At the tail of a small robot, two side plates with inner faces 134 mm apart must be tied together and the gap between them closed. Each ends in a straight upright edge, 27 mm high with its corners, which are rounded to 4 mm, and has two M3 clearance holes 10 mm ahead of that edge, 6 mm above and below its middle; gearmotors fill the space from 19.5 mm ahead of the edge forwards. Someone may pull the robot back by this piece with its loaded weight, 62 N. It is used indoors, at 2,000 a year.

There are 19.5 mm between tail and motors, so the joint must be shallow. A 2 mm 5052-H32 sheet with a cheek bent forward at each end needs only 15 mm, and leaves 4.5 mm to the motors. Clinch nuts in the cheeks take screws from outside, since no spanner fits in there.

The face is 27 mm high, flush with the side plates' ends. Its square corners stand about 1.7 mm past their rounded ones, so they must be well deburred. A slot 68 x 4 mm runs along its middle.

That slot makes the centre the weakest place. A 62 N pull there, over 134 mm, gives 2,080 N mm on the 23 mm of height that remain: 2,080 / (23 x 2² / 6) = 136 MPa. Yield is near 190, and the cheeks, which hold the ends, lower the real figure. I would not make the slot much higher.

CAD program (OpenSCAD, mm):

```openscad
// Rear plate. Its rear face lies up, on z = 0, so that -z is forward on the robot; y runs along its height, from the middle.

$fn = 96;

SHEET = 2;
BEND_R = 2;  // inside
BEND = BEND_R + SHEET;  // outside
CLINCH_SHANK = [4.2, 0.9];
INNER_X = 67;  // inner face of a side plate
WEB_X = INNER_X - BEND;  // where a cross plate's bends begin
TAIL_Z = [46, 73];
CHEEK_DEPTH = 15;  // both from the rear face
CHEEK_SCREW_DEPTH = 10;
CHEEK_R = 3;
REAR_HALF = (TAIL_Z[1] - TAIL_Z[0]) / 2;
REAR_SLOT_L = 68;
REAR_SLOT_W = 4;
REAR_SCREW_GAP = 12;
eps = 0.01;


// A block in (x, z) with its upper corners rounded about the bends' axes.
module bend_block(r, depth) {
    hull() {
        for (k = [-1, 1])
            translate([k * WEB_X, -BEND]) circle(r);
        translate([-WEB_X - r, -depth])
            square([2 * (WEB_X + r), depth - BEND]);
    }
}

// The web, its bends and both cheeks, in (x, z).
module bend_section() {
    difference() {
        bend_block(BEND, CHEEK_DEPTH);
        bend_block(BEND_R, CHEEK_DEPTH + eps);
    }
}

// The plate seen from its end, in (y, z).
module short_cheek(half, screw_gap) {
    difference() {
        hull() {
            for (k = [-1, 1])
                translate([k * (half - CHEEK_R), CHEEK_R - CHEEK_DEPTH]) circle(CHEEK_R);
            translate([-half, -BEND]) square([2 * half, BEND + eps]);
        }
        for (k = [-1, 1])
            translate([k * screw_gap / 2, -CHEEK_SCREW_DEPTH]) circle(d = CLINCH_SHANK[0]);
    }
}

module slot(length, width) {
    hull()
        for (k = [-1, 1])
            translate([k * (length - width) / 2, 0]) circle(d = width);
}

// A web under z = 0 with a cheek bent down at each end.
module rear_plate() {
    difference() {
        intersection() {
            rotate([90, 0, 0])
                linear_extrude(2 * (REAR_HALF + eps), center = true)
                    bend_section();
            rotate([90, 0, 90])
                linear_extrude(2 * (INNER_X + eps), center = true)
                    short_cheek(REAR_HALF, REAR_SCREW_GAP);
        }
        translate([0, 0, -SHEET - eps])
            linear_extrude(SHEET + 2 * eps)
                slot(REAR_SLOT_L, REAR_SLOT_W);
    }
}

rear_plate();
```
